- Supports a level 31.75 mm square tube above a plastic tank. The tube carries a control panel on its front end.
- Datum: a point on the tank's top where the surface slopes 19° down and away from the middle.
- There a steel ear, 130 mm wide and 38 mm high, stands square to the surface. It has two M10 bolts, 50 mm apart and 22 mm above the surface.
- A strap groove, 152 mm across its rounded mouth, runs under the ear. On one side a rib groove runs along it, with 26 mm of plain tank between the two mouths.
- The tube's underside is 63 mm above the datum. An M8 U-bolt holds it 51 mm further out, measured level.
- Load: the panel and its fittings weigh about 125 N and hang 290 mm ahead of the front bracket; the rear bracket is 662 mm behind the front one. With the tube, this puts 190 N on the front bracket at rest, or 380 N down with jolts that double it. The rear one is pulled up by 50 N, or 100 N in a jolt.
- Two per machine, 800 a year; sun and spray.

The ear leans with the tank while the tube is level, so the part is a folded Z whose second bend makes up the 19°. Its wall bolts flat to the ear.

At the bottom a narrow foot turns towards the tank's middle. It is 230 mm wide, so it bridges the strap groove and bears on about 39 mm of tank at one side and 26 mm at the other, where its last 13 mm hang over the rib groove. The wall tapers to 140 mm at the top. There a 48 mm seat folds outward by 71° and comes out level, with two 9 mm holes for the U-bolt. The seat narrows to 64 mm at its tip.

For strength, 380 N × 51 mm on a 140 mm wide, 3 mm sheet (210 mm³) is 92 MPa at most. S235 is therefore enough. It is laser cut, folded twice and powder coated.

The part in FreeCAD (millimetres):

```python
"""Stem bracket, which holds the tube (the stem). The origin is the datum on the tank.
Z stands square to the surface there, and Y runs down the slope, away from the middle."""

from math import cos, radians, sin
import FreeCAD as App
import Part
from FreeCAD import Vector

THIN = 3
THICK = 6
HOLE = {6: 6.6, 8: 9, 10: 11, 12: 13.5}
TANK = (0, 487.5, 1270)
TANK_B = 381
R_CROWN = 860
ANCHOR_HOLE = 22
ANCHOR_PITCH = 50
STEM = 31.75
STEM_Z = 1667
STEM_ANGLE = 19
STEM_BOLT_Y = 331
STEM_FOOT = (230, 14)
STEM_SEAT = (140, 64, 48)
X_AXIS = Vector(1, 0, 0)


def pair(x, y=0, z=0):
    return [Vector(x, y, z), Vector(-x, y, z)]


def polygon_face(points):
    return Part.Face(Part.makePolygon(points + points[:1]))


def flange(plane, near, far, length):
    """A tapering plate on this plane, from its bend outward."""
    outline = pair(-near / 2) + pair(far / 2, length)
    plate = polygon_face(outline).extrude(Vector(0, 0, THIN))
    plate.Placement = plane
    return plate


def drill(plane, d, points, depth=THICK):
    """Cutters for holes to this depth on both sides of the plane."""
    cutters = Part.makeCompound(
        [Part.makeCylinder(d / 2, 2 * depth, p - Vector(0, 0, depth)) for p in points]
    )
    cutters.Placement = plane
    return cutters


lean = radians(STEM_ANGLE)
heel_y = R_CROWN * sin(lean)
heel_z = TANK_B - R_CROWN + R_CROWN * cos(lean)
rise = STEM_Z - TANK[2] - heel_z
web = (rise - 2 * THIN + THIN * sin(lean)) / cos(lean) - 2 * THIN

upright = App.Rotation(X_AXIS, 90)
wall = App.Placement(Vector(0, 0, 2 * THIN), upright)
top_y = THIN * (1 - sin(lean))
top_z = 2 * THIN + web + THIN * cos(lean)
top = App.Placement(Vector(0, top_y, top_z), App.Rotation(X_AXIS, STEM_ANGLE))

foot = Part.makeBox(
    *STEM_FOOT, THIN, Vector(-STEM_FOOT[0] / 2, -2 * THIN - STEM_FOOT[1], 0)
)
foot_bend = polygon_face(
    pair(-STEM_FOOT[0] / 2, -2 * THIN) + pair(STEM_FOOT[0] / 2, -2 * THIN, THIN)
).revolve(Vector(0, -2 * THIN, 2 * THIN), X_AXIS, 90)
wall_end = 2 * THIN + web
seat_bend = polygon_face(
    pair(-STEM_SEAT[0] / 2, -THIN, wall_end) + pair(STEM_SEAT[0] / 2, 0, wall_end)
).revolve(Vector(0, THIN, wall_end), Vector(-1, 0, 0), 90 - STEM_ANGLE)

bolt_y = STEM_BOLT_Y - (heel_y + top_y * cos(lean) + top_z * sin(lean))
result = (
    foot.fuse(foot_bend)
    .fuse(flange(wall, STEM_FOOT[0], STEM_SEAT[0], web))
    .fuse(seat_bend)
    .fuse(flange(top, *STEM_SEAT))
    .cut(drill(App.Placement(Vector(0, 0, 0), upright), HOLE[10], pair(ANCHOR_PITCH / 2, ANCHOR_HOLE)))
    .cut(drill(top, HOLE[8], pair(STEM / 2 + 4, bolt_y)))
    .removeSplitter()
)
Part.show(result)
```
